- Closes the left wing of a survey drone and turns its end upward to reduce the drag of the tip vortex.
- Datum: the trailing edge at the wing's end; x forward, y outboard, z up from the chord plane, in mm.
- The wing ends at y 0 with a chord of 175, a four-digit section 13.5% thick, and 2.5% camber at mid-chord.
- Its skins are 0.9 thick and open at the end. The last rib's outer face is at y -6.
- A spar closes the wing from x 50 to 53. The aileron lies behind it and ends at y -1.5; it must stay free.
- Room: 150 outboard and 80 up.
- Loads: air only, up to 30 m/s, and knocks in handling.
- Full sun. 120 a year, plus the mirror image.

The shape curves in two directions and sees little load, which suits a print at this volume. ASA stands up to sunlight.

The tip starts as the wing's own section, so that the joint is flush. Over 113 mm it rises 50 mm, rolls to 38° and shrinks from a 175 mm to a 58 mm chord. It never rises more steeply than about 37° from the outboard direction, so it prints standing on its inner end with little support.

A spigot 5.9 mm long slides between the skins and stops just short of the rib. It is set in by 1.02 mm, the skin plus a glue line, and begins 55 mm ahead of the trailing edge, clear of the spar and the aileron.

Inside it is hollow, with walls of about 2 mm, and 1 mm in the spigot. The rear third of the chord and the last 11 mm of span aren't hollowed: they run out to thin edges and take the knocks.

The part in CadQuery (millimetres):

```python
"""Left wing tip. Hollow; its spigot goes between the skins as far as the last rib."""

import math
import cadquery as cq

BOND = 0.12
PLY = 3
TIP_CHORD, THICKNESS, CAMBER, FLAP_CHORD = 175, 0.135, 0.025, 50
SKIN_WALL, EDGE_HALF = 0.9, 0.55
WING_TIP = [(0, 0, 0, 0, 175, 1), (30, 3, 13, -1, 169, 0.95), (58, 13, 26, -4, 158, 0.85), (83, 28, 34, -9, 136, 0.78), (102, 42, 38, -15, 104, 0.75), (113, 50, 38, -18, 58, 0.75)]
TIP_SPIGOT, PRINT_WALL = 6, 1.3


def steps(start, end, count):
    return [start + (end - start) * k / count for k in range(count + 1)]


def foil_point(thickness, chord, q, inset=0.0):
    """x and z on a four-digit aerofoil. q is the root of the share of chord behind the nose; it is negative on the lower face."""
    def point(q):
        f = q * q
        half = 5 * thickness * chord * (0.2969 * abs(q) - 0.126 * f - 0.3516 * f ** 2 + 0.2843 * f ** 3 - 0.1036 * f ** 4) + EDGE_HALF * f
        return cq.Vector(chord * (1 - f), 0, 4 * CAMBER * chord * f * (1 - f) + (half if q > 0 else -half))
    way = (point(q + 1e-5) - point(q - 1e-5)).normalized()
    return point(q) + cq.Vector(-way.z, 0, way.x) * inset


def foil_edge(thickness, chord, start, end, inset=0.0):
    count = round(16 * abs(end - start))
    at = lambda q: foil_point(thickness, chord, q, inset)
    ways = [(at(q + 1e-3) - at(q - 1e-3)) * (500 * (end - start) / count) for q in (start, end)]
    return cq.Edge.makeSpline([at(q) for q in steps(start, end, count)], tangents=ways, parameters=list(range(count + 1)), scale=False)


def foil(thickness, chord, inset=0.0, cut=0.0):
    """A whole section, cut square at that distance from the trailing edge."""
    reach = math.sqrt(1 - cut / chord)
    edge = foil_edge(thickness, chord, reach, -reach, inset)
    return cq.Wire.assembleEdges([edge, cq.Edge.makeLine(edge.endPoint(), edge.startPoint())])


def hollow(thickness, chord, wall, cut):
    """The room inside a printed section; it stops short of the nose and of the trailing edge."""
    reach = math.sqrt(1 - cut / chord)
    upper, lower = foil_edge(thickness, chord, reach, 0.22, wall), foil_edge(thickness, chord, -0.22, -reach, wall)
    return cq.Wire.assembleEdges([
        upper,
        cq.Edge.makeLine(upper.endPoint(), lower.startPoint()),
        lower,
        cq.Edge.makeLine(lower.endPoint(), upper.startPoint()),
    ])


def section(thickness, chord, wall, cut):
    return hollow(thickness, chord, wall, cut) if wall else foil(thickness, chord)


def tip_body(rows, inset=0.0, cut=0.0):
    wires = [
        section(THICKNESS * share, chord, inset, cut * chord).moved(
            cq.Location(cq.Vector(edge, y, z), cq.Vector(1, 0, 0), roll)
        )
        for y, z, roll, edge, chord, share in rows
    ]
    return cq.Workplane(obj=cq.Solid.makeLoft(wires))


rows = WING_TIP

cut = FLAP_CHORD + PLY + 2
spigot = (
    cq.Workplane("XZ")
    .add(foil(THICKNESS, TIP_CHORD, SKIN_WALL + BOND, cut))
    .toPending()
    .extrude(TIP_SPIGOT - BOND)
)
room = tip_body([(-TIP_SPIGOT - 1, *rows[0][1:]), *rows[:-1]], PRINT_WALL + 0.75, (cut + 3) / TIP_CHORD)

result = tip_body(rows).union(spigot).cut(room)
```
